The head of a ball launcher is rolled by hand to one of eight spin settings. A sprung pin clicks into notches and holds it there. Distances run from the notched face.

- Notches: ABS, V-shaped, 0.86 mm deep, with 25° flanks.
- Pocket: ABS, 3.2 mm bore, mouth at 0.5 mm, floor at 21.5 mm.
- Spring: 3 mm outside, 15.2 mm free, 1.44 N/mm, standing on the floor.
- Force on the notch: 4 to 4.5 N at rest.
- The pin is pushed back 0.7 mm at each click and must not jam under the side load.
- Indoors, no lubricant.
- 10,000 a year.

Length follows from the spring. For 4.3 N it is pressed by 3.0 mm, to 12.2 mm. From the pocket's floor to the bottom of the nose's travel there are 21.5 + 0.7 = 22.2 mm, so the pin is 10 mm long.

It is 3 mm in diameter, which leaves 0.2 mm of play. At rest 8.8 mm of it sits in the pocket, nearly three diameters. The notch pushes it sideways with about 4.3 · tan 25° = 2 N, and that guide length keeps it from cocking.

The nose is a half ball of 1.5 mm radius, so it rides up the flanks either way round and needs no orientation about its axis. The other end is flat for the spring.

Acetal slides dry on ABS without cutting into the notches, as a steel pin might. It is injection moulded and gated on the flat end, away from the sliding faces.

The model, in build123d:

```python
"""Detent pin. z = 0 is the tip of the nose, at rest 0.7 mm past the notched face, in the notch; z runs toward the spring."""

import math
from build123d import *

DETENT_D = 3
DETENT_LONG = 10


def polar(radius, angle, centre=(0, 0)):
    return (centre[0] + radius * math.cos(math.radians(angle)), centre[1] + radius * math.sin(math.radians(angle)))


def outline(*points):
    """A closed face of lines; a point in a list of its own is the middle of an arc."""
    edges, here, via = [], points[0], None
    for point in (*points[1:], points[0]):
        if isinstance(point, list):
            via = point[0]
            continue
        edges.append(Edge.make_three_point_arc(here, via, point) if via else Edge.make_line(here, point))
        here, via = point, None
    face = Face(Wire(edges))
    return face if face.normal_at().Z > 0 else -face


def turned(*points, axis=Axis.Z, arc=360):
    """A body of revolution from (radius, height) points, about z or about y."""
    face = outline(*points)
    return Solid.revolve(Plane.XZ * face if axis == Axis.Z else face, arc, axis)


r = DETENT_D / 2
with BuildPart() as pin:
    add(turned((0, 0), [polar(r, -45, (0, r))], (r, r), (r, DETENT_LONG), (0, DETENT_LONG)))

result = pin.part
```
